A 4 kg battery, 151 mm wide, 195 mm long and 70 mm high, rides in a bay on top of a spraying drone's plastic tank and is swapped by hand after each flight of about nine minutes. This part guides and holds it. With the battery's centre as datum, the bay is 168 mm wide, closed 106 mm ahead and open to the rear. In its floor are four M5 threaded inserts, 65 mm to either side, 66 mm ahead and 84 mm behind; their places vary with the tank's shrinkage, and their faces stand 1.5 mm above the floor. From the inserts' faces there are 87 mm of height up to the plugs and sockets under the body. A strap 25 mm wide and 1.2 mm thick passes through the 1.5 mm gap between the bay's floor and the seat, round the seat and over the battery, and ties it down, and a hard landing at 3 g makes it press with 118 N. Rain and spillage get in. 8,000 a year.

The battery is always changed from behind, so the seat is a trough, closed in front and open at the tail. It is moulded in glass-filled nylon with 2 mm walls. Inside it is 152 mm wide at the floor, 0.5 mm more than the battery on each side, and opens upward by 1 degree for the mould. Outside it stays within 159 mm.

The battery doesn't lie on the floor. It rides on four lengthwise ribs that lift it 7.5 mm above the inserts. An M5 head on its washer reaches about 6 mm, so it never touches the battery, and water can lie below.

A cross lip 4 mm above the ribs keeps the battery from sliding back, and ramps behind it lead the next one up and over. The screws' holes are 8 mm wide and take up the scatter of the inserts under large washers.

CAD program (build123d, mm):

```python
"""Battery seat. A trough open at the tail, from which the battery slides in; heights from its underside. The tail is toward +y, and the battery's centre is at x = 0, y = 16."""

from math import radians, tan
from build123d import *

CORNER_R = 1
BAY_FLOOR = 311
INSERT_PROUD = 1.5
INSERT_CLEAR = 8
BATTERY, BATTERY_Z, BATTERY_Y = (151, 195, 70), 320, 16
SEAT_L = 250
SEAT_WALL = 2
SEAT_LIP = 4
SEAT_SCREWS, SEAT_RIBS = [(x, y) for y in (-50, 100) for x in (-65, 65)], (-54, -18, 18, 54)
CUT = Mode.SUBTRACT
UP = (Align.CENTER, Align.CENTER, Align.MIN)


def slope(angle):
    return tan(radians(angle))


def oblong(length, width, r=0, x=0, y=0):
    with BuildSketch() as sketch:
        with Locations((x, y)):
            RectangleRounded(length, width, r) if r else Rectangle(length, width)
    return sketch.sketch


def outline(points, r=0):
    """A polygon, listed anticlockwise, with rounded corners."""
    with BuildSketch() as sketch:
        Polygon(*points, align=None)
        if r:
            fillet(sketch.vertices(), r)
    return sketch.sketch


def pad(sketch, start, end, draft=0, mode=Mode.ADD, edge=0, on=Location()):
    """Extrudes a sketch between two heights, narrowing by the draft, with a radius on the far edge."""
    with BuildPart() as feature:
        extrude(sketch, abs(end - start), dir=(0, 0, 1), taper=draft)
        if edge:
            fillet(feature.edges().group_by(Axis.Z)[-1], edge)
        if end < start:
            mirror(about=Plane.XY, mode=Mode.REPLACE)
    add(on * Pos(0, 0, start) * feature.part, mode=mode)


def peg(start, end, d, draft=0, mode=Mode.ADD):
    """A round boss or hole between two points, narrowing by the draft."""
    way = Vector(end) - Vector(start)
    with Locations(Plane(start, z_dir=way)):
        if draft:
            Cone(d / 2, d / 2 - way.length * slope(draft), way.length, align=UP, mode=mode)
        else:
            Cylinder(d / 2, way.length, align=UP, mode=mode)


def posts(places, d, start, end, draft=0, mode=Mode.ADD):
    """A pattern of upright bosses or holes."""
    for x, y in places:
        peg((x, y, start), (x, y, end), d, draft, mode)


def blend(part, r):
    """Rounds the crease that the last feature left."""
    fillet(part.edges(Select.NEW), r)


ALONG_X = Plane.YZ.location
SEAT_FLOOR, SEAT_FRONT = BAY_FLOOR + INSERT_PROUD, BATTERY_Y - BATTERY[1] / 2 - 0.5
SEAT_H = BATTERY_Z + BATTERY[2] - SEAT_FLOOR


def seat_trough(inset):
    lean, wall = SEAT_H * slope(1), SEAT_WALL - inset
    with BuildPart() as part:
        pad(oblong(BATTERY[0] + 1 + 2 * (lean + wall), 300 + 2 * wall, 3 + wall, 0, SEAT_FRONT - lean + 150), SEAT_H, inset, 1, edge=1 + wall)
    return part.part


def seat_tail():
    tail = SEAT_FRONT + SEAT_L
    with BuildPart() as part:
        pad(outline([(tail, 0), (tail + 60, 0), (tail + 60, SEAT_H + 1), (tail - 24, SEAT_H + 1), (tail - 3, SEAT_H - 20)]), -110, 110, on=ALONG_X)
    return part.part


rib, lip = BATTERY_Z - SEAT_FLOOR, BATTERY_Y + BATTERY[1] / 2 + 1.7
nose, tail = SEAT_FRONT + 3, SEAT_FRONT + SEAT_L - 2
with BuildPart() as grid:
    for x in SEAT_RIBS:  # the battery rides on ribs, behind a low lip; ramps lead it over the lip
        pad(oblong(2.2, tail - nose, 0.8, x, (nose + tail) / 2), 1, rib + SEAT_LIP, 2)
    pad(outline([(nose, rib), (lip, rib), (lip, SEAT_H), (nose, SEAT_H)]), -70, 70, mode=CUT, on=ALONG_X)
    pad(outline([(lip + 3, rib + SEAT_LIP), (tail, SEAT_WALL + 1.5 * CORNER_R), (tail, SEAT_H), (lip + 3, SEAT_H)]), -70, 70, mode=CUT, on=ALONG_X)
    pad(oblong(140, 2.4, 0.8, 0, lip), 1, rib + SEAT_LIP, 2)
    fillet(grid.edges(Select.NEW).filter_by(Plane.XY, reverse=True), CORNER_R)
with BuildPart() as part:
    add(seat_trough(0) - seat_trough(SEAT_WALL))
    add(seat_tail(), mode=CUT)
    add(grid.part)
    blend(part, CORNER_R)
    posts(SEAT_SCREWS, INSERT_CLEAR, 0, SEAT_WALL, mode=CUT)

result = part.part
```
